Cover for a small electronics box on a gripper; it also has to keep the two boards inside from lifting. Datum: the box's outer floor at Z 0, its middle at X 0, Y 0; millimetres.

- Box rim at Z 17.4, 87 (X) × 32 (Y) outside, 2 walls. The −X end wall is cut down to Z 12.8 between Y ±14, and the adapter board's edge lies on it there.
- Pockets in the +X end wall: 1 deep, at Y ±11.6 to 14, Z 14 to 15.8.
- M2.5 threads at X −39.5, Y ±11.3, under an adapter board whose top is at Z 14.4.
- Flat cable socket on that board, X −42.25 to −36.75, 13.6 wide, top at Z 16.9; the cable leaves toward −X and must be pluggable with the lid on.
- Controller board from X −21.7 to 41.3, Y ±12.7, top at Z 13.4. Buttons at X 27.5, Y ±5.2; lamp at X 11.5, Y −5.7. Both must be usable from outside.
- Opened now and then by hand.
- Six a year.

A flat plate with everything on one side prints well on its outer face, without supports, so PLA at 1.6 mm is enough.

At the +X end two hooks slide into the wall's pockets. They reach 0.8 mm past the wall's inner face and have 0.2 mm of play above and below. Their legs run on down to the controller board and hold that end. Two 3 mm pins, 4 mm long, hold its other end.

At the −X end two 5 mm posts reach down 3 mm to the adapter board, and the lid's screws pass through them. Tightening the lid therefore clamps the adapter as well, and only two screws have to come out.

A notch 14.4 mm wide and 7.5 mm long leaves the flat cable's socket open, so the cable can be changed with the lid on. The buttons lie below 4.5 mm holes, where a pen reaches them but a passing sleeve doesn't. The lamp shows through a 2 mm hole.

The part in OpenSCAD (millimetres):

```openscad
// Box lid.

$fn = 96;
eps = 0.01;

SIDES = [-1, 1];
CLEAR = 2.9;  // clearance hole, M2.5
PCB_T = 1.6;
WALL = 2;
BOX_L = 87;
BOX_W = 32;
BOX_H = 17.4;
LID_T = 1.6;
LID_SCREW_X = -39.5;
LID_SCREW_Y = 11.3;
LID_NOTCH = [7.5, 14.4];
BUTTON_X = 27.5;
BUTTON_Y = 5.2;
BUTTON_HOLE = 4.5;
LAMP_AT = [11.5, -5.7];
LAMP_HOLE = 2;
MODULE_X = -21.7;
MODULE_Z = 11.8;
ADAPTER_Z = 12.8;

end = BOX_L / 2;
inner = BOX_W / 2 - WALL;

function both(v) = [-v, v];

module block(xs, ys, zs) {
    translate([min(xs), min(ys), min(zs)])
        cube([abs(xs[1] - xs[0]), abs(ys[1] - ys[0]), abs(zs[1] - zs[0])]);
}

// post under the lid, from z up into the plate
module post(d, at, z) {
    translate([at[0], at[1], z])
        cylinder(d = d, h = BOX_H - z + eps);
}

// hole from z up through the top of the lid
module hole(d, at, z = BOX_H) {
    translate([at[0], at[1], z - eps])
        cylinder(d = d, h = BOX_H + LID_T - z + 2 * eps);
}

module hook(s) {
    ys = [s * (inner - 2.2), s * (inner - 0.2)];
    block([end - WALL - 4, end - WALL - 0.2], ys, [MODULE_Z + PCB_T, BOX_H + eps]);
    block([end - WALL - 4, end - 1.2], ys, [BOX_H - 3.2, BOX_H - 1.8]);
}

difference() {
    union() {
        block(both(end), both(BOX_W / 2), [BOX_H, BOX_H + LID_T]);
        for (s = SIDES) {
            post(5, [LID_SCREW_X, s * LID_SCREW_Y], ADAPTER_Z + PCB_T);
            hook(s);  // hooks, which also hold the module down
            post(3, [MODULE_X + 3, s * 11], MODULE_Z + PCB_T);
        }
    }
    for (s = SIDES) {
        hole(CLEAR, [LID_SCREW_X, s * LID_SCREW_Y], ADAPTER_Z);
        hole(BUTTON_HOLE, [BUTTON_X, s * BUTTON_Y]);
    }
    block([-end - eps, LID_NOTCH[0] - end], both(LID_NOTCH[1] / 2),
          [BOX_H - eps, BOX_H + LID_T + eps]);
    hole(LAMP_HOLE, LAMP_AT);
}
```
